The main shaft of a circuit breaker's spring drive runs in a ball bearing at each side of a welded steel frame. We need the seat for these bearings. Depths run inward from the inner face of the frame's 4 mm side sheet.

- Bearing 6005: 25 × 47 × 12. It is pressed in from outside through a 47.5 hole in the sheet, against a stop at a depth of 13.
- The shaft behind the stop is 30 thick. The two stops are 570 apart, and the seats must line up.
- A snap-in cap closes the sheet's hole. Its bead, 48.2 across, reaches 0.9 behind the sheet.
- A crank pin sweeps past at a radius of 28 from the shaft's axis, 16.6 deep.
- The frame's back wall, which meets the sheet at a right angle, stands 29 from the shaft's axis.
- Radial load: up to 1.8 kN, in jolts, for 10,000 operations.
- Two per breaker, so 2,400 a year.

A 4 mm sheet is too thin to seat a bearing 12 wide, so a ring is welded behind it. It is turned from S235 tube, which welds well and wastes little metal in the bore.

Welding would pull two finished seats out of line over 570. The ring therefore goes in with its seat under size, and both seats are bored in the welded frame to 46.98. That holds the bearing's outer ring with a light press.

The depth of 16 is made up of 1 in front of the bearing, 12 for the bearing and 3 for the lip that stops it. The crank pin passes 0.6 away, so there is no room for more. The lip's bore of 41 catches the outer ring only and clears the 30 shaft.

The mouth is chamfered, 1.2 wide and 1 deep. This guides the bearing in and then gives the cap's bead somewhere to spring out. An outside diameter of 56 leaves a wall of 4.5 and a full ring of contact on the sheet. The back wall is then only 1 away, so the weld round the ring stops short of it on both sides.

The model, in build123d:

```python
"""Bearing boss, along Z from the lip's inner face, which is 16 deep; its mouth, at z = 16, lies on the sheet."""

from math import atan2, cos, degrees, dist, radians, sin, tan
from build123d import *

def polar(centre, radius, angle):
    return (centre[0] + radius * cos(radians(angle)), centre[1] + radius * sin(radians(angle)))


def heading(a, b):
    return degrees(atan2(b[1] - a[1], b[0] - a[0]))


SEAT = 0.01  # off the seat's radius, so 0.02 off its bore: N7
BOSS_D = 56
BOSS_W = 16
BOSS_LIP = 3
WAYS = {"X": (1, 0, 0), "Y": (0, 1, 0), "Z": (0, 0, 1)}


def outline(points):
    """A polygon; a third number rounds that corner."""
    if sum(a[0] * b[1] - b[0] * a[1] for a, b in zip(points, [*points[1:], points[0]])) < 0:
        points = points[::-1]
    corners = []
    for before, p, after in zip([points[-1], *points], points, [*points[1:], points[0]]):
        back, on, r = heading(p, before), heading(p, after), p[2] if len(p) > 2 else 0
        half = ((on - back + 180) % 360 - 180) / 2
        leg, crown = r / tan(radians(abs(half))), r / sin(radians(abs(half))) - r
        corners.append((polar(p, leg, back), polar(p, crown, back + half), polar(p, leg, on)))
    arcs = [Edge.make_three_point_arc(*corner) for corner in corners if dist(corner[0], corner[2]) > 1e-6]
    lines = [Edge.make_line(a[2], b[0]) for a, b in zip(corners, [*corners[1:], corners[0]]) if dist(a[2], b[0]) > 1e-6]
    with BuildSketch() as sketch:
        make_face(arcs + lines)
    return sketch.sketch


def turned(axis, section, mode=Mode.ADD, at=(0, 0, 0)):
    """A section of (radius, length) revolved about an axis."""
    radial, normal = {"X": ((0, 1, 0), (0, 0, -1)), "Y": ((1, 0, 0), (0, 0, 1)), "Z": ((1, 0, 0), (0, -1, 0))}[axis]
    sketch = outline(section) if isinstance(section, list) else section
    revolve(Plane(at, radial, normal) * sketch, Axis(at, WAYS[axis]), mode=mode)


BEARINGS = {6005: (25, 32, 47, 12), 6201: (12, 18.4, 32, 10)}  # bore, between the rings, outside, width

seat = BEARINGS[6005][2] / 2 - SEAT
with BuildPart() as part:
    turned("Z", [(seat - 3, 0), (BOSS_D / 2, 0, 1), (BOSS_D / 2, BOSS_W), (seat + 1.2, BOSS_W), (seat, BOSS_W - 1), (seat, BOSS_LIP), (seat - 3, BOSS_LIP)])

result = part.part
```
